- One upright stands on each side of a delivery robot's tower, between deck and top plate. It also carries a door's guide rail.
- Heights are from the deck's upper face.
- Deck: 5 mm plate, M6 screw from below on the post's axis. Top plate: underside at 637 mm, M6 screw from above on the same axis.
- Outer side: a rail 9 mm wide, its seat 10 mm from the axis, with M3 screws at 90, 150, 210, 350, 450 and 550 mm.
- Inner side: a 3 mm steel plate, its face 10 mm from the axis, with M4 screws at 66, 181 and 296 mm.
- Load: 34 N sideways at the upper end, its share when the robot is pushed until it tips.
- The rail needs a straight, flat seat.
- Indoor use; 3,000 a year.

Rail and plate seats lie 20 mm apart, so a 20 × 20 mm aluminium profile fits between them without machining. It is sawn to 637 mm, tapped and anodised. A folded steel post would need nuts and a flattened rail seat.

- The section has a 5 mm port in its middle, which takes an M6 thread 15 mm deep at each end.
- Four 4 mm voids lighten the corners and leave a solid cross. Side screws therefore find 7.5 mm of metal before the port, against 2 mm in a plain thin-walled tube.
- M3 threads for the rail lie on one side and M4 threads for the plate on the opposite side, all on the centre line. Turned half round, the same post fits left and right.
- Strength: standing alone, 34 N × 637 mm / 1,090 mm³ = 20 MPa at the foot. The plate screwed to its lower half relieves it further.

The model, in CadQuery:

```python
"""Front post."""

import cadquery as cq

WALL = 3
SILL_TOP = 272
TRAVEL = 280
LOWER_DOOR_Z = 274
PLATE = 3
DECK_Z = SILL_TOP - WALL
TOP_Z = 909
POST = 20
POST_LONG = TOP_Z - PLATE - DECK_Z
RAIL_PITCH = 20
BOW_RISE = 55
STAY_RISE = 200
CARRIAGE_Z = LOWER_DOOR_Z + BOW_RISE
RAIL_Z = CARRIAGE_Z + (TRAVEL + STAY_RISE) / 2
RAIL_HOLES = [RAIL_Z + RAIL_PITCH * (k - 13.5) for k in range(28)]
RAIL_SCREW_Z = [RAIL_HOLES[k] for k in (3, 6, 9, 16, 21, 26)]


def four(dx, dy, x=0, y=0):
    """The corners of a pattern of dx by dy about x, y."""
    return [(x + i * dx / 2, y + j * dy / 2) for j in (-1, 1) for i in (-1, 1)]


PLATE_SCREW_Z = (335, 450, 565)

THREAD_DEEP = 15
POST_BORE, POST_VOID, POST_VOIDS = 5, 4, four(12, 12)


def post_section(long):
    """A 20 x 20 extrusion: a screw port in a cross that takes threads from each side."""
    voids = (
        cq.Workplane("XY")
        .pushPoints(POST_VOIDS)
        .rect(POST_VOID, POST_VOID)
        .extrude(long)
        .edges("|Z")
        .fillet(1)
    )
    return (
        cq.Workplane("XY")
        .rect(POST, POST)
        .extrude(long)
        .edges("|Z")
        .fillet(1)
        .cut(voids)
        .faces(">Z")
        .workplane()
        .hole(POST_BORE)
    )


FRONT_POST_THREADS = [(1, 3, RAIL_SCREW_Z), (-1, 4, PLATE_SCREW_Z)]
threads = FRONT_POST_THREADS

post = (
    post_section(POST_LONG)
    .faces("<Z")
    .workplane()
    .hole(6, THREAD_DEEP)
    .faces(">Z")
    .workplane()
    .hole(6, THREAD_DEEP)
)
for side, d, heights in threads:
    post = post.cut(
        cq.Workplane("YZ", origin=(side * POST / 2, 0, 0))
        .pushPoints([(0, z - DECK_Z) for z in heights])
        .circle(d / 2)
        .extrude(-side * (POST / 2 - 1))
    )

result = post
```
